A motor controller board has to be held behind the ankle drives in each calf of an exoskeleton, and its heat led away. All positions run from the board's centre. The board is 110 mm high and 66 mm wide, and stands on 3 mm spacers with M3 screws at ±33 mm in height and ±29 mm across. The calf frame offers a flat rear face whose lower edge lies 48 mm above centre, with M4 threads 58 mm up at ±26 mm across and 72 mm up on the centreline. From 66 mm up, and from 42 mm out on either side, this face is cut back by 2 mm, which leaves room for ties behind a plate. Cables need tying at ±48 mm across, 81 mm up; ±44 mm, 5 mm down; and ±38 mm, 77 mm down. There is room from 96 mm above to 85 mm below, and 80 mm to either side; moving nuts pass 19 mm in front. The load is the board, its cables and walking shocks. Sixty are needed a year, the same for both legs.

Flat sheet is enough here: nothing needs a bend, and aluminium spreads the board's heat. The plate is 3 mm 6061-T6, 108 × 175 mm, cut by laser and then drilled and tapped in a jig.

Three millimetres gives an M3 screw six turns of thread, so the board needs no nuts behind it. An 8 mm screw comes out only 0.4 mm in front, far from the moving nuts.

The plate hangs from three M4 screws near its top. Their heads are countersunk, because the lower two reach just under the board's edge and cables cross there.

Each tie point is a pair of 3.4 mm holes, 9 mm apart, with a bridge between them for a tie. The pairs are turned to suit the run of each cable. They lie in mirrored positions, so one plate serves either leg. Tumbling takes the edges off before cables are laid over them.

The part in CadQuery (millimetres):

```python
"""Calf plate. x points forward, y to the left and z up. The board's centre lies at y = 0, z = -310, and the plate's front face at x = -39."""

import math
import cadquery as cq

SHANK = 395
FRAME_REAR = -39
PLATE_T = 3
PLATE_TOP = -220
BOARD_Z = -310
SERVO_HOLES = [(x, y) for x in (-33, 33) for y in (-29, 29)]
CALF_PLATE_SCREWS = [(-26, -252), (26, -252), (0, -238)]


def tie_holes(y, z, angle, apart=9):
    """Centres of two holes with a bridge between them, for a cable tie; angle is the bridge's slope from y."""
    dy, dz = apart / 2 * math.cos(angle), apart / 2 * math.sin(angle)
    return [(y + dy, z + dz), (y - dy, z - dz)]


CALF_TIES = [p for y, z, lean in ((38, -387, 0.6), (44, -315, 0)) for s in (-1, 1) for p in tie_holes(s * y, z, s * math.atan(lean))]
TRUNK_TIES = [p for y in (48, -48) for p in tie_holes(y, -229, math.pi / 2)]  # one for either leg

# Plate, with the servo board's tapped holes and the cable tie holes, drawn in (y, z)
plate = (
    cq.Workplane("YZ", origin=(FRAME_REAR, 0, 0))
    .moveTo(0, (PLATE_TOP - SHANK) / 2)
    .rect(108, PLATE_TOP + SHANK)
    .extrude(-PLATE_T)
    .edges("|X")
    .fillet(4)
    .pushPoints([(y, BOARD_Z + x) for x, y in SERVO_HOLES])
    .hole(3)
    .pushPoints(CALF_TIES + TRUNK_TIES)
    .hole(3.4)
)

# Clearance holes for M4 screws, countersunk from the rear; this plane has x up and y to the left
rear = cq.Plane(origin=(FRAME_REAR - PLATE_T, 0, 0), xDir=(0, 0, 1), normal=(-1, 0, 0))
result = (
    plate.copyWorkplane(cq.Workplane(rear))
    .pushPoints([(z, y) for y, z in CALF_PLATE_SCREWS])
    .cskHole(4.5, 2 * 1.12 * 4, 90)
)
```
